Design the upper arm of a greeter robot, from shoulder to fixed elbow; 150 left and 150 right a year. Distances run down the arm from the shoulder axis. At 30 mm its top meets a flat bracket, inside a sleeve of 79.5 mm bore that widens to 80.1 mm at 53 mm. A disc with the screw threads, 73.6 mm across and 10 mm thick, must sit flush in the top; a 2.4 mm notch in its rim, a quarter turn from straight inward, sets its angle. The elbow's centre lies at 222 mm, where the forearm's socket fits a 58 mm ball. A tongue in that socket, 29.8 × 9.8 mm, enters the ball's tip with its long side across the bend. The plane of the forearm's bend is turned 21.7 degrees forward of straight inward, mirrored on the other side. The shoulder drive slips at 8 N m.

One tool for both sides is worth having at 300 a year, so the piece has to suit left and right. I mould it in ABS with a 2.5 mm wall: a sleeve 79 mm across at the top, tapering into a 58 mm ball.

The ball's tip has two crossed slots of 30 × 10 mm, one at each side's bend angle. The tongue uses one of them. The long core also meets the cavity through these slots, which steadies its far end.

Inside the open top, four ribs start 10 mm down, and the threaded disc stops on them flush with the rim. A fifth rib starts at the rim and enters the disc's notch. All are 2 mm wide at their start and widen with 0.6° of draft a side.

Even if the full 8 N m acted where the sleeve meets the ball, the stress would be 8,000/5,800 = 1.4 MPa.

The model, in build123d:

```python
"""Upper arm."""

import math
from build123d import *

LEFT, RIGHT = SIDES = 1, -1
WALL = 2.5
FORMER_T = 10
SHOULDER_Z = 1148
ARM_X, UPPER_ARM, ARM_LEAN, ARM_D, ELBOW_D = 208, 222, 21, 79, 58
ARM_START = 30
ARM_STRAIGHT = 62
WRIST = Vector(68, -188, 814)
ARM_RIB = 2
RIB_DRAFT = 0.6
ARM_TONGUE = (30, 10, 12)


def forward(angle):
    """The way that hangs so many degrees forward of plumb."""
    return Vector(0, -math.sin(math.radians(angle)), -math.cos(math.radians(angle)))


def upper_arm_plane(side):
    return Plane((side * ARM_X, 0, SHOULDER_Z), x_dir=(side, 0, 0), z_dir=forward(ARM_LEAN))


ELBOW_SWING = math.degrees(math.atan2(*tuple(upper_arm_plane(LEFT).to_local_coords(WRIST))[1::-1]))
RIB_R = ARM_D / 2 - 2 * WALL


def upper_arm_body(depth):
    """A tapering sleeve that ends in a ball, as a solid, depth under its outside."""
    r, ball, lean = ARM_D / 2 - depth, ELBOW_D / 2 - depth, math.radians(5)
    knee = (ball * math.cos(lean), UPPER_ARM + ball * math.sin(lean))
    with BuildPart() as body:
        with BuildSketch(Plane.XZ):
            with BuildLine():
                Polyline((0, UPPER_ARM + ball), (0, ARM_START), (r, ARM_START), (r - 0.5, ARM_STRAIGHT))
                TangentArc((r - 0.5, ARM_STRAIGHT), knee, tangent=(-0.5, ARM_STRAIGHT - ARM_START))
                RadiusArc(knee, (0, UPPER_ARM + ball), -ball)
            make_face()
        revolve(axis=Axis.Z)
    return body.part


def arm_tongue(play=0.0):
    """The prism of the slot in the tip of the upper arm's ball."""
    (w, t, deep), tip = ARM_TONGUE, UPPER_ARM + ELBOW_D / 2
    return case(t - 2 * play, w - 2 * play, tip - deep, tip + 5, 2)


def ball_slots():
    """One slot lies as the left elbow's tongue does, and one as the right one's."""
    return arm_tongue().rotate(Axis.Z, ELBOW_SWING) + arm_tongue().rotate(Axis.Z, -ELBOW_SWING)


def rib_width(run, play=0.0):
    """An arm's rib, so far from its start."""
    return ARM_RIB + 2 * (run * math.tan(math.radians(RIB_DRAFT)) + play)


def wedge(*ends):
    """A rib or slit on the -x side, between two ends: (z, inner radius, width)."""
    return Solid.make_loft([Wire.make_polygon([(-r, -w / 2, z), (-r, w / 2, z), (-ARM_D, w / 2, z), (-ARM_D, -w / 2, z)]) for z, r, w in ends], ruled=True)


def upper_arm_room():
    """Inside the upper arm: the plug stops on four ribs, and a fifth, longer one enters its notch."""
    def rib(start, angle, run=130):
        return wedge((start, RIB_R, ARM_RIB), (start + run, RIB_R - 1.5, rib_width(run))).rotate(Axis.Z, angle)

    return upper_arm_body(WALL) - [rib(ARM_START, -90), *(rib(ARM_START + FORMER_T, angle) for angle in range(45, 360, 90))]


def case(w, h, start, end, r=3, y=0):
    with BuildPart() as part:
        with BuildSketch(Plane.XY.offset(start)):
            with Locations((0, y)):
                RectangleRounded(w, h, r)
        extrude(amount=end - start)
    return part.part


with BuildPart() as arm:
    add(upper_arm_body(0))
    add(upper_arm_room(), mode=Mode.SUBTRACT)
    add(ball_slots(), mode=Mode.SUBTRACT)

result = arm.part
```
